One of two arms of dental forceps that spread a sprung clamp when squeezed, this arm lies on the −y side of a pivot at the origin, with its handle towards +x and the clamp side towards +z. A clamp with 2 mm holes hooks on at (−64.2, −11.8, 20.4) and pushes 35 N towards +y, against about 33 N from the fingers near x = 78; at the pivot the other arm's tongue, 1.96 mm thick and 4.7 mm in radius, turns between recesses of 4.9 mm radius, on a rivet with a 2.95 mm journal from below and a 2.1 mm tail to be spread on top. A 3.8 mm spring presses along y at x = 15.4, ending at y = −8.2, and a sliding ring with a 5.9 mm high window wedges the arm's outer edge in a 45 degree vee; 4,000 arms a year must withstand steam at 134 °C.

The clamp sits 20.4 mm above the pivot's plane, so the arm needs a raised beak. Drop forging stainless 420 gives that shape with little waste, and 4,000 a year repays the dies. The arm is hardened to about 44 HRC against wear.

- **Stud:** 1.6 mm across, loose enough for a 2 mm hole to tilt. A 0.3 mm notch on its outer side holds the clamp's rim.
- **Fork:** a 40 mm saw cuts a 2.0 mm slot, which leaves 0.04 mm of play for the tongue. Its floor lies 5.0 mm from the pivot, 0.3 mm clear of the tongue. The cheeks, 4.7 mm in radius, clear the recesses by 0.2 mm.
- **Rivet holes:** 3.0 mm below for the journal; 2.1 mm above, countersunk to 3.0 mm for the spread tail.
- **Shank:** 5.5 mm thick, so the ring has 0.2 mm over each face. The 4.0 mm spring seat leaves walls of 0.75 mm. Bevels at 22.5 degrees on the outer edge fit the ring's vee.

CAD program (FreeCAD, mm):

```python
"""Fork arm."""

import FreeCAD as App
import Part
from FreeCAD import Vector
from math import cos, hypot, radians, sin, tan

BEAK = [(-67.2, 11.5, 18.5, 4.4, 2.4, 2.6), (-64.3, 11.9, 17, 5, 2.4, 2.6), (-61.5, 12.4, 16.2, 4.9, 2.4, 2.8),
        (-58, 13, 16, 4.2, 2.7, 2.5), (-54, 13.7, 15.6, 3.5, 3.1, 2.2), (-49.5, 14.9, 14.4, 3.8, 3.6, 2),
        (-45.5, 15.7, 11.7, 4.1, 4, 2), (-42, 15.5, 8.3, 4.3, 4.2, 2), (-38.5, 13.6, 4.9, 4.3, 4.3, 2),
        (-35, 11.2, 2.3, 4.4, 4.4, 2), (-31.5, 9.3, 0.7, 4.4, 4.5, 2), (-27, 8.3, 0.1, 4.4, 5.1, 2.2)]
SHANK = [(-21, 7.8, 0, 5.4, 6.2, 2.5), (-15, 7.2, 0, 6.8, 7.2, 2.8), (-8, 6.6, 0, 8.4, 8, 3.2), (0, 6.4, 0, 8.8, 8, 3.2),
         (9, 7, 0, 8.5, 8, 3.2), (18, 7.8, 0, 8.3, 8, 3.2), (27, 8.5, 0, 8.1, 8, 3.2), (35, 9, 0, 7.6, 7.8, 3),
         (40, 8.8, 0, 6.5, 7.3, 2.7), (44, 8.3, 0, 6, 6.9, 2.6), (47.7, 9.6, 0, 5.6, 6.6, 2.6)]
BOW = [(50.5, 13.2, 0, 4.8, 6, 2.6), (54.5, 18.2, 0, 4.3, 5.2, 2.4), (60, 22.8, 0, 4.7, 5.5, 2.2),
       (66.5, 26, 0, 5.2, 6.4, 2.1), (74, 27.7, 0, 5.4, 7, 2), (82, 27.7, 0, 5.4, 7.3, 2), (89.5, 26.1, 0, 5.2, 7.3, 2),
       (96.5, 22.8, 0, 4.9, 7.2, 2), (102, 18.4, 0, 4.5, 6.8, 2), (106, 13.4, 0, 3.9, 5.8, 2),
       (108, 9.4, 0, 2.9, 4.5, 2), (108.9, 6.6, 0, 2.1, 3.1, 2)]
END_R = 0.7
KNUCKLE_BOSS = [(-6.2, 5.8, 5.4), (-4.5, 9.8, 7.2), (-2.5, 12.2, 7.6), (0, 13.6, 7.6), (2.5, 17, 7.6), (5.5, 23, 6.8)]
STUD_BOSS = (17.2, 23.4, 2.2, 1.65)
BOSS_R, BOSS_FULLNESS = 1.0, 3.5
THICK = 5.5
FRONT_X, TRACK_END, BOW_X = -28, 42, 56  # where the flat faces and edges run out into the forged bar
WAIST_Y, TRACK_ANGLE, FRONT_ANGLE, WAIST_R = 9.2, 4, 3, 80  # outer edge
BEVEL_W, BEVEL_ANGLE = 1.1, 22.5  # both bevels of the outer edge wedge in a vee of the loop
REAR_Y, REAR_ANGLE, GAP_Y, GAP_ANGLE = 3.3, 5.5, 2.5, 7.5  # inner edges, behind and ahead of the pivot
SHOULDER_X, BOW_INSIDE = 48.2, [(51.7, 12.3), (58, 17.8)]
KNUCKLE_R = 4.7
ROOT_R = 2.5
SLOT = 2.0
SAW_D = 40
SLOT_FLOOR = 5.0
PIVOT_D, TAIL_D = 3.0, 2.1  # bore of tongue and lower cheek, and hole of the upper cheek
STUD_X, STUD_Y, STUD_FOOT, STUD_TOP = -64.2, 11.8, 17.6, 22.4
STUD_D, STUD_ROOT_R, STUD_CHAMFER, STUD_CLEAR_R = 1.6, 1.0, 0.3, 4.8
NOTCH_Z, NOTCH_W, NOTCH_DEPTH = 19.9, 1.0, 0.3  # a crescent that takes the round rim of the clamp's hole
NOSE_R, TIP_ANGLE, TIP_TAPER = 1.0, 9.5, 3
LUG_FROM, LUG_TO, LUG_Y, STEP_X, RECESS_Y, TIP_LENGTH = 1.2, 3.7, 1.6, 10.3, 1.05, 15  # from the stud, along and across
STEP_R = 1.2  # inside corners of the recess
TIP = App.Placement(Vector(STUD_X, STUD_Y, 0), App.Rotation(Vector(0, 0, 1), TIP_ANGLE))
PEEN_D = 3.0
LEAD_IN = 0.1
SPRING_X = 15.4
SPRING_D = 3.8
SEAT_D, SEAT_Y = 4.0, 8.2  # drilled seats, over 3 deep; the end coils stand in the drill's cone at SEAT_Y
SEAT_CONE = 1 / tan(radians(118 / 2))
SEAT_RIM = SEAT_Y - (SEAT_D - SPRING_D) / 2 * SEAT_CONE


def edge_point(x, y0, angle):
    """The point at x on an edge that leaves (0, y0) at that angle."""
    return x, y0 + abs(x) * tan(radians(angle))


def upright_edges(shape):
    """The edges of a prism that run along z."""
    return [e for e in shape.Edges if e.BoundBox.ZLength > 1]


def stations():
    """A plane square to the bar at each row, with a level x axis: centre, x axis, normal."""
    centres = [Vector(*row[:3]) for row in BEAK + SHANK + BOW]
    params = [0.0]
    for a, b in zip(centres, centres[1:]):
        params.append(params[-1] + (b - a).Length)
    curve = Part.BSplineCurve()
    curve.interpolate(Points=centres, Parameters=params)
    spine = curve.toShape()
    tangents = [spine.tangentAt(p) for p in params]
    return [(c, Vector(0, 0, 1).cross(t).normalize(), t) for c, t in zip(centres, tangents)]


def oval(centre, x_axis, normal, width, height, fullness):
    y_axis = normal.cross(x_axis)
    turns = [radians(a) for a in range(-90, 270, 15)]
    reach = [(abs(cos(t)) ** fullness + abs(sin(t)) ** fullness) ** (-1 / fullness) for t in turns]
    points = [centre + x_axis * (r * width / 2 * cos(t)) + y_axis * (r * height / 2 * sin(t))
              for r, t in zip(reach, turns)]
    curve = Part.BSplineCurve()
    curve.interpolate(Points=points, PeriodicFlag=True, Parameters=[float(i) for i in range(len(points) + 1)])
    return Part.Wire([curve.toShape()])


def forging():
    """The +y arm as forged: one bar, with a boss for the knuckle and one for the stud."""
    bar = Part.makeLoft([oval(*plane, *row[3:]) for plane, row in zip(stations(), BEAK + SHANK + BOW)],
                        True, False, False, 8)
    knuckle = Part.makeLoft([oval(Vector(0, y, 0), Vector(1, 0, 0), Vector(0, -1, 0), width, height, BOSS_FULLNESS)
                             for y, width, height in KNUCKLE_BOSS], True, False, False, 8)
    foot, top, foot_r, top_r = STUD_BOSS
    stud = Part.makeCone(foot_r, top_r, top - foot, Vector(STUD_X, STUD_Y, foot))

    ends = [e for f in bar.Faces if isinstance(f.Surface, Part.Plane) for e in f.Edges]
    forged = bar.makeFillet(END_R, ends).fuse(knuckle)
    knuckle_rim = [e for e in forged.Edges if abs(e.CenterOfMass.y - KNUCKLE_BOSS[0][0]) < 0.01]
    forged = forged.makeFillet(BOSS_R, knuckle_rim).fuse(stud)
    stud_rim = [e for e in forged.Edges if abs(e.CenterOfMass.z - top) < 0.01]
    return forged.makeFillet(BOSS_R, stud_rim)


def track():
    """The room outside the outer edge, up to the end of the track: a rounded vee in plan, with both bevels."""
    half, lean = radians((TRACK_ANGLE + FRONT_ANGLE) / 2), radians((TRACK_ANGLE - FRONT_ANGLE) / 2)
    reach = WAIST_R / cos(half)
    centre = Vector(-reach * sin(lean), WAIST_Y + reach * cos(lean), 0)
    drop = BEVEL_W * tan(radians(BEVEL_ANGLE))
    low, high = THICK / 2 - drop, THICK / 2 + drop
    points = [(WAIST_R - 25, -high), (WAIST_R + 2 * BEVEL_W, -high), (WAIST_R, -low),
              (WAIST_R, low), (WAIST_R + 2 * BEVEL_W, high), (WAIST_R - 25, high), (WAIST_R - 25, -high)]

    def section(angle):
        a = radians(angle)
        return Part.Face(Part.makePolygon([centre + Vector(r * sin(a), -r * cos(a), z) for r, z in points]))

    def along(angle, length):
        return Vector(length * cos(radians(angle)), length * sin(radians(angle)), 0)

    waist = section(-FRONT_ANGLE).revolve(centre, Vector(0, 0, 1), TRACK_ANGLE + FRONT_ANGLE)
    front = section(-FRONT_ANGLE).extrude(along(-FRONT_ANGLE, -40))
    rear = section(TRACK_ANGLE).extrude(along(TRACK_ANGLE, 60))
    room = Part.makeBox(TRACK_END - FRONT_X + 1, 30, 2 * THICK, Vector(FRONT_X - 1, 0, -THICK))
    return waist.fuse(front).fuse(rear).common(room)


def shank():
    """The flat part of the +y arm. Past the track it opens out, and the forged bar shows."""
    points = [
        BOW_INSIDE[-1],
        (BOW_INSIDE[-1][0], 30),
        (FRONT_X - 1, 30),
        edge_point(FRONT_X - 1, GAP_Y, GAP_ANGLE),
        (0, GAP_Y),
        (0, REAR_Y),
        edge_point(SHOULDER_X, REAR_Y, REAR_ANGLE),
    ]
    corners = [Vector(x, y, -THICK / 2) for x, y in points]
    shoulder = Part.Arc(corners[-1], Vector(*BOW_INSIDE[0], -THICK / 2), corners[0]).toShape()
    outline = Part.Wire([Part.makePolygon(corners), shoulder])
    flat = Part.Face(outline).extrude(Vector(0, 0, THICK))
    # The knuckle's seam is turned to +y, inside the flat
    knuckle = Part.makeCylinder(KNUCKLE_R, THICK, Vector(0, 0, -THICK / 2)).rotated(Vector(0, 0, 0), Vector(0, 0, 1), 90)
    flat = flat.fuse(knuckle).removeSplitter()
    roots = [e for e in upright_edges(flat)
             if abs(hypot(e.CenterOfMass.x, e.CenterOfMass.y) - KNUCKLE_R) < 0.01 and e.CenterOfMass.y > 1]
    return flat.makeFillet(ROOT_R, roots).cut(track())


def tip():
    """The beak's end: round nose, straight inner face, lug, and a recess that ends in a step."""
    def nose(angle):
        return Vector(NOSE_R * cos(radians(angle)), NOSE_R * sin(radians(angle)), 0)

    start, end = 115, 270 - TIP_TAPER
    middle = (LUG_TO + STEP_X) / 2
    recess = Part.makeBox(STEP_X - LUG_TO, 4 * STEP_R, STUD_TOP, Vector(LUG_TO, RECESS_Y, 0))
    recess = recess.makeFillet(STEP_R, upright_edges(recess))
    back = nose(end) + Vector(TIP_LENGTH * cos(radians(TIP_TAPER)), -TIP_LENGTH * sin(radians(TIP_TAPER)), 0)
    outline = Part.Wire([
        Part.Arc(nose(start), nose((start + end) / 2), nose(end)).toShape(),
        Part.makePolygon([
            nose(end),
            back,
            Vector(back.x, 4, 0),
            Vector(middle, 4, 0),
            Vector(middle, LUG_Y, 0),
            Vector(LUG_FROM, LUG_Y, 0),
            nose(start),
        ]),
    ])
    return Part.Face(outline).extrude(Vector(0, 0, STUD_TOP)).cut(recess)


def stud_clearance():
    """The room around and above the stud."""
    def at(r, z):
        return Vector(STUD_X + r, STUD_Y, z)

    bend = STUD_ROOT_R * cos(radians(45))
    inner, outer = STUD_D / 2 + STUD_ROOT_R, STUD_CLEAR_R - STUD_ROOT_R
    root_z = STUD_FOOT + STUD_ROOT_R
    outline = Part.Wire([
        Part.Arc(at(STUD_D / 2, root_z), at(inner - bend, root_z - bend), at(inner, STUD_FOOT)).toShape(),
        Part.LineSegment(at(inner, STUD_FOOT), at(outer, STUD_FOOT)).toShape(),
        Part.Arc(at(outer, STUD_FOOT), at(outer + bend, root_z - bend), at(STUD_CLEAR_R, root_z)).toShape(),
        Part.makePolygon([
            at(STUD_CLEAR_R, root_z),
            at(STUD_CLEAR_R, STUD_TOP + 2),
            at(0, STUD_TOP + 2),
            at(0, STUD_TOP),
            at(STUD_D / 2 - STUD_CHAMFER, STUD_TOP),
            at(STUD_D / 2, STUD_TOP - STUD_CHAMFER),
            at(STUD_D / 2, root_z),
        ]),
    ])
    return Part.Face(outline).revolve(at(0, 0), Vector(0, 0, 1), 360)


def stud_notch():
    def at(x, y):
        return Vector(STUD_X + x, STUD_Y - NOTCH_DEPTH + y, NOTCH_Z)

    outline = Part.Wire([
        Part.makePolygon([
            at(STUD_D / 2, 0),
            at(STUD_D, 0),
            at(STUD_D, STUD_D),
            at(-STUD_D, STUD_D),
            at(-STUD_D, 0),
            at(-STUD_D / 2, 0),
        ]),
        Part.Arc(at(-STUD_D / 2, 0), at(0, STUD_D / 2), at(STUD_D / 2, 0)).toShape(),
    ])
    return Part.Face(outline).extrude(Vector(0, 0, NOTCH_W))


def arm():
    """What both arms share, on the +y side."""
    # Flat faces and edges of shank and knuckle
    around_shank = Part.makeBox(BOW_X - FRONT_X, 56, 2 * THICK, Vector(FRONT_X, -28, -THICK)).cut(shank())
    # Stud, sides of the tip, notch
    around_stud = stud_clearance()
    around_tip = Part.makeBox(TIP_LENGTH + 4, 7, STUD_TOP, Vector(-5, -3.5, 0)).cut(tip())
    around_tip.Placement = TIP
    notch = stud_notch()
    # Spring seat
    along_y = Vector(0, 1, 0)
    seat = Part.makeCylinder(SEAT_D / 2, SEAT_RIM, Vector(SPRING_X, 0, 0), along_y).fuse(
        Part.makeCone(SEAT_D / 2, 0, SEAT_D / 2 * SEAT_CONE, Vector(SPRING_X, SEAT_RIM, 0), along_y))
    return forging().cut(around_shank).cut(around_stud).cut(around_tip).cut(notch).cut(seat)


def csk_hole(diameter, csk_diameter, z, direction):
    """A hole on the pivot's axis from z to mid-thickness, with a 90 degree countersink."""
    start = Vector(0, 0, z)
    hole = Part.makeCylinder(diameter / 2, THICK / 2, start, direction)
    return hole.fuse(Part.makeCone(csk_diameter / 2, 0, csk_diameter / 2, start, direction))


saw = Part.makeCylinder(SAW_D / 2, SLOT, Vector(0, SAW_D / 2 - SLOT_FLOOR, -SLOT / 2))
result = (
    arm().mirror(Vector(0, 0, 0), Vector(0, 1, 0))
    .cut(saw)
    .cut(csk_hole(TAIL_D, PEEN_D, THICK / 2, Vector(0, 0, -1)))
    .cut(csk_hole(PIVOT_D, PIVOT_D + 2 * LEAD_IN, -THICK / 2, Vector(0, 0, 1)))
)
Part.show(result)
```
